We need the roof of a small racing-style drone, 1,000 off a year. It ties the tops of eight posts together and carries the battery.

All sizes in millimetres from the body's centre, y forward:
- M3 screws enter the posts from above at (±14, 63.8), (±14.7, ±27.3) and (±12, -80.5).
- The battery presses down with 25 N about the centre, between the posts at y = ±27.3.
- An action camera mount shares the four front screws and presses with 16 N.
- Propeller discs of radius 63.5 turn about (±87, ±68) at about this height. Stay at least 3 clear.
- A flight camera tilts up in front. On the centreline its round front reaches back to y = 63.3 at the roof's underside.
- Mass counts, as this is the highest plate of the frame.

Strength between the posts sets the thickness. With 25 N in the middle of a 54.6 mm span, the moment is 25 x 54.6 / 4 = 341 N mm. The plate has about 23 mm of net width beside its windows, so at 2 mm thick the stress is about 22 MPa, which phenolic laminate bears. It is routed from sheet, with 3.2 mm screw holes.

The outline widens round the posts and draws in between them. At the nose corners, where the propellers come closest, it keeps about 5 mm from the discs. The front edge is hollowed to y = 62.9 on the centreline, so the camera can tilt up past it, while two horns run forward to the front screws.

Three windows take out mass: two leaf shapes under the battery and a diamond behind them. They lie near the centreline and leave the outer strips whole between the posts. Their smallest corners, 1.1 mm, suit a 2 mm cutter.

The model, in CadQuery:

```python
"""Top plate."""

import math
import cadquery as cq

TOP_T = 2
M3_HOLE = 3.2
INNER_BOLT = (14.7, 27.3)
TAIL_BOLT = (12, -80.5)
CHEEK_X = 14
BROW_BOLT = (CHEEK_X, 63.8)
TOP_HALF = [(0, 60.2, 15), (13.5, 68.6, 4), (19, 65.5, 4), (14.6, 46, 55), (19.6, 27.3, 8), (16.2, 0, 160), (19.4, -28.5, 5),
            (13.4, -41, 30), (15.9, -84.4, 3.8), (9.3, -84.4, 3), (3, -69, 4)]
LEAF_WINDOW = [(8.8, 12, 1.1), (9, -9, 30), (3.2, -25.5, 1.3), (2.4, -8, 25)]
DIAMOND_HALF = [(0, -27.5, 1.2), (3.6, -37.5, 4), (0, -55, 1.1)]


def whole(half):
    """The right half of an outline, and its mirror image."""
    return half + [(-x, y, r) for x, y, r in half[::-1] if x]


def pair(point):
    return [(point[0], point[1]), (-point[0], point[1])]


def four(point):
    return pair(point) + pair((point[0], -point[1]))


def outline(corners):
    """The closed wire of straight edges that meet in rounded corners."""
    wire = cq.Workplane("XY")
    for i, (x, y, r) in enumerate(corners):
        before, after = corners[i - 1], corners[(i + 1) % len(corners)]
        at = cq.Vector(x, y)
        a, b = (cq.Vector(*before[:2]) - at).normalized(), (cq.Vector(*after[:2]) - at).normalized()
        half = math.acos(max(-1, min(1, a.dot(b)))) / 2
        run = r / math.tan(half)
        start, end = at + a * run, at + b * run
        middle = at + (a + b).normalized() * (r / math.sin(half) - r)
        wire = wire.lineTo(start.x, start.y) if i else wire.moveTo(start.x, start.y)
        wire = wire.threePointArc((middle.x, middle.y), (end.x, end.y))
    return wire.close()


def flipped(corners, sx, sy):
    return [(sx * x, sy * y, r) for x, y, r in corners]


def roof_windows():
    return [whole(DIAMOND_HALF), LEAF_WINDOW, flipped(LEAF_WINDOW, -1, 1)]


plate = outline(whole(TOP_HALF)).extrude(TOP_T)
for window in roof_windows():
    plate = plate.cut(outline(window).extrude(TOP_T))

result = (
    plate.faces(">Z")
    .workplane(origin=(0, 0, 0))
    .pushPoints(pair(BROW_BOLT) + four(INNER_BOLT) + pair(TAIL_BOLT))
    .hole(M3_HOLE)
)
```
